- Job: the end wall of a low cabinet for tableware. It joins top and bottom, carries a door and holds one end of a shelf.
- Datum: front edge and mid-height.
- Top and bottom: their inner faces are 528 mm apart. They run 428 mm back from the front edge. Each is joined to the side by three 8 x 30 mm dowels, 12 mm deep in the top or bottom, at 40, 210 and 380 mm from the front edge. Two 5 x 50 mm screws also come up through the 18 mm bottom, at 72 and 348 mm. All stand in the middle of the side's thickness.
- Back panel: 6 mm thick, flush with the cabinet's rear. Its edge must not show from the end. Four 3 x 20 mm screws hold it to the side, 70 and 210 mm above and below mid-height and 6 mm outward from the side's inner face.
- Door: covers 16 mm of the front edge. Its two hinge plates sit 161 mm above and below mid-height, each on two 3.5 x 14 mm screws, 32 mm apart and 37 mm from the front edge.
- Shelf: 20 kg, adjustable in height, on 5 mm pins that go 8 mm deep, 37 and 385 mm from the front edge.
- Load: 200 N on the door's handle pulls at the upper hinge with about 280 N.
- Heated rooms; walnut look, with a 2 mm lipping on the front edge.
- 600 a year, half for each end.

The side must stay flat, hold small screws and look like walnut, so it is 18 mm walnut-faced plywood. That also leaves 2 mm of edge beside the door. The core is sawn 2 mm short at the front for the lipping.

The router bores the inner face in one set-up: two rows of six 5 mm holes at 32 mm pitch for the shelf, and four pilots for the hinge plates. The plate pilots are 12.5 mm deep, for as much thread as the screw offers. A rebate 6 mm wide and 12 deep takes the back and leaves a 6 mm strip outside to hide its edge.

Each end gets three 8 mm dowel holes and two screw pilots, bored in a jig. Only the lower end uses its pilots, but because both ends are alike, the same piece turned over serves the other end of the cabinet.

The part in CadQuery (millimetres):

```python
"""Side."""

import cadquery as cq

LIPPING = 2
DEPTH = 450
BOARD = 18
OPENING = 528
DOOR_GAP = 3
SETBACK = 2
BACK = 6
REBATE = 12
GRID, ROW = 32, 37  # 32 mm system, first row 37 from the front edge
DOWEL_D, DOWEL_L, DOWEL_IN = 8, 30, 12
DOWEL_ROWS, SCREW_ROWS = (40, 210, 380), (72, 348)  # from the uprights' front edge
BACK_SCREW_Z = range(-210, 211, 140)
PIN_D = 5
PIN_IN = 8
PIN_HOLES = 6
HOLE_ROOM = 1
CASE_SCREW = (5, 50, 3.5, 5.5)
BACK_SCREW = (3, 20, 2, 3.4)
FITTING_SCREW = (3.5, 14, 2.5, 3.8)
FITTING_WEB = 2  # thickness of the hinge plate, which its screws pass through first
BUMPER = 2
HINGE_INSET = 100
Y_FRONTS = -DEPTH / 2 + SETBACK + BOARD
Y_CASE = Y_FRONTS + BUMPER
SIDE_W = DEPTH / 2 - Y_CASE
DIVIDER_W = SIDE_W - BACK
DOOR_H = OPENING - 2 * DOOR_GAP
PIN_ROWS = (ROW, DIVIDER_W - ROW)
SHELF_HOLES = [(x, (k - (PIN_HOLES - 1) / 2) * GRID) for x in PIN_ROWS for k in range(PIN_HOLES)]
HINGE_Z = (HINGE_INSET - DOOR_H / 2, DOOR_H / 2 - HINGE_INSET)
PLATE_HOLES = [(ROW, z + s * GRID / 2) for z in HINGE_Z for s in (-1, 1)]
FROM_EDGE = (False, True, False)


def holes(body, plane, points, d, depth):
    return body.copyWorkplane(cq.Workplane(plane)).pushPoints(points).hole(d, depth)


def pilot(screw, through):
    """Diameter and depth of the pilot hole for a screw that passes through so much first."""
    return screw[2], screw[1] - through + HOLE_ROOM / 2


def make_upright(width):
    """Bored alike at both ends, so that turned over it serves the other hand."""
    upright = cq.Workplane("XY", origin=(LIPPING, 0, -BOARD)).box(
        width - LIPPING, OPENING, BOARD, centered=FROM_EDGE
    )
    for s in (-1, 1):
        end = cq.Plane(origin=(0, s * OPENING / 2, -BOARD / 2), xDir=(1, 0, 0), normal=(0, s, 0))
        upright = holes(upright, end, [(x, 0) for x in DOWEL_ROWS], DOWEL_D, DOWEL_L - DOWEL_IN + HOLE_ROOM)
        upright = holes(upright, end, [(x, 0) for x in SCREW_ROWS], *pilot(CASE_SCREW, BOARD))
    return upright


rebate = cq.Workplane("XY", origin=(DIVIDER_W, 0, -REBATE)).box(BACK, OPENING, REBATE, centered=FROM_EDGE)
side = make_upright(SIDE_W).cut(rebate)
side = holes(side, cq.Plane.XY(), SHELF_HOLES, PIN_D, PIN_IN)
side = holes(side, cq.Plane.XY(), PLATE_HOLES, *pilot(FITTING_SCREW, FITTING_WEB))
back_edge = cq.Plane(origin=(DIVIDER_W, 0, -REBATE / 2), xDir=(0, 1, 0), normal=(1, 0, 0))
side = holes(side, back_edge, [(y, 0) for y in BACK_SCREW_Z], *pilot(BACK_SCREW, BACK))

result = side
```
